Twenty times a year a tray robot needs a removable skin between its two end skirts, over the right drive wheel. Measured outward from the robot's centre line and up from the floor, the skirts' outer face runs from 197 mm at height 25 to 204 at 227, then upright to a light band at 283; their 3 mm skins end 123.3 mm either side of mid-length. A chassis plate with its top at 91 gives M4 screws from below at (±103, 183), another with its top at 200 reaches out to 198, an upright frame stands at 152 near the top, and the tyre reaches 187.5. Passing people and trolleys lean on the panel, which must not be pushed in.

The panel must continue its neighbours' surface, show no screws and resist a push. At 20 a year a mould doesn't pay, so I have it sintered in PA12, 3 mm thick, then filled and painted. Ribs and lugs come in the same piece.

It is 245.4 mm long, which leaves a seam of 0.6 mm at each end. Lips 2 mm thick reach 8 mm past both ends, 0.5 mm behind the skirts' skins. The skirts trap them and keep the faces level.

Two lugs stand on the lower plate and hold M4 heat-set inserts, since threads cut in nylon would wear with repeated removal. The screws come from below, out of sight. The holes are 5.6 mm wide, as 5 would be too tight for a common M4 insert.

A rib lies 0.8 mm over the upper plate's edge. Another, at height 276, reaches in to 0.5 mm from the frame. A push at the top closes that gap and then goes into the steel.

Lower down only the lugs hold the skin across the wheel. Taken as a strip 76 mm high, built in at lugs 190 mm apart, with 1700 MPa for PA12, the bare skin bends 8 mm at about 65 N and meets the turning wheel. So I have a zinc-plated sheet of S355 steel, 1.5 mm thick and 220 mm long, bonded behind the skin from height 28 to 188, cut out round the lugs. It makes that strip some fifteen times as stiff. The sheet's ends stand 0.4 mm outside the lower plate's edge, which stops them. Taken as merely resting there, 180 mm apart, the strip bends 5.3 mm under 200 N, with the steel at about 310 MPa. The wheel is 6.1 mm away, so a push of more than about 210 N there could still reach it. The glue is an elastic one, 0.2 mm thick, since nylon grows more in warmth than steel does. The sheet is flat and adds 0.4 kg. It is cut as a piece of its own, with a notch 16 mm long in each end from height 90 to 102, and the program draws only the nylon.

CAD program (OpenSCAD, mm):

```openscad
// Right panel.

$fn = 96;

SHEET = 2;
SKIN = 3;  // wall of all shells
SEAM = 0.6;
DECK_Y = 199;
DECK_Z = 305;
DECK_T = 6;
DECK_UNDER = DECK_Z - DECK_T;
RIM_T = 15;
RIM_OUT = 5;
TAPE_T = 0.8;
RIM_TOP = DECK_UNDER - TAPE_T;
RIM_Z = RIM_TOP - RIM_T;
SKIRT_Z = 25;
SKIRT_TOP = RIM_Z - 1;
SKIRT_FOOT_OUT = -2;
SEAM_X = 123;
SLOT_Z0 = 227;
PANEL_LUG = [103, 183];
LUG_W = 16;
LUG_H = 10;
RIB_IN = -8;
RIB_GAP = 0.8;
LIP = 9;
LIP_T = 2;
LIP_GAP = 0.5;
LIP_SPANS = [[105, 190], [210, 280]];
LEDGE_Z = 276;  // a rib that rests each side panel's top on its side frame, so that it can't be pushed in
CASTOR_H = 87;
BOTTOM_T = 4;
BOTTOM_Z = CASTOR_H + BOTTOM_T;  // upper faces
MIDDLE_Z = 200;
SIDE_Y = 150;
eps = 0.01;

module block(x0, x1, y0, y1, z0, z1) {
    translate([x0, y0, z0]) cube([x1 - x0, y1 - y0, z1 - z0]);
}

// How far the face stands outside DECK_Y at height z: upright above SLOT_Z0, drawn in towards the floor.
function skirt_out(z) =
    RIM_OUT + (SKIRT_FOOT_OUT - RIM_OUT) * max(SLOT_Z0 - z, 0) / (SLOT_Z0 - SKIRT_Z);

// A band of the side panel's section, between two depths under its face.
module panel_section(outer, inner, z0, z1) {
    heights = z0 < SLOT_Z0 && SLOT_Z0 < z1 ? [z0, SLOT_Z0, z1] : [z0, z1];
    polygon([
        for (z = heights) [DECK_Y + skirt_out(z) - outer, z],
        for (i = [len(heights) - 1 : -1 : 0]) [DECK_Y + skirt_out(heights[i]) - inner, heights[i]]
    ]);
}

// Extrudes a YZ section along x, from x0 over a length.
module along_x(x0, length) {
    translate([x0, 0, 0]) rotate([90, 0, 90]) linear_extrude(length) children();
}

half = SEAM_X - SEAM / 2;
w = LUG_W / 2;

difference() {
    union() {
        // a 1.5 steel sheet, a piece of its own, is glued behind it
        along_x(-half, 2 * half) panel_section(0, SKIN, SKIRT_Z, SKIRT_TOP);
        block(-half + LIP, half - LIP, DECK_Y + RIB_IN, DECK_Y + skirt_out(MIDDLE_Z) - 1,
              MIDDLE_Z + RIB_GAP, MIDDLE_Z + RIB_GAP + SKIN);
        block(-half + LIP, half - LIP, SIDE_Y + SHEET + LIP_GAP, DECK_Y + skirt_out(LEDGE_Z) - 1,
              LEDGE_Z, LEDGE_Z + SKIN);
        for (m = [0, 1]) mirror([m, 0, 0]) {
            for (span = LIP_SPANS) {  // lips that the end skirts trap
                along_x(half - LIP, LIP)
                    panel_section(1, SKIN + LIP_GAP + LIP_T, span[0], span[1]);
                along_x(half - (LIP - 1), 2 * (LIP - 1))
                    panel_section(SKIN + LIP_GAP, SKIN + LIP_GAP + LIP_T, span[0], span[1]);
            }
            block(PANEL_LUG[0] - w, PANEL_LUG[0] + w, PANEL_LUG[1] - w, DECK_Y + skirt_out(BOTTOM_Z) - 1,
                  BOTTOM_Z, BOTTOM_Z + LUG_H);
        }
    }
    for (m = [0, 1]) mirror([m, 0, 0])
        translate([PANEL_LUG[0], PANEL_LUG[1], BOTTOM_Z - eps])
            cylinder(r = 5.6 / 2, h = LUG_H - 2 + eps);  // M4 heat-set insert
}
```
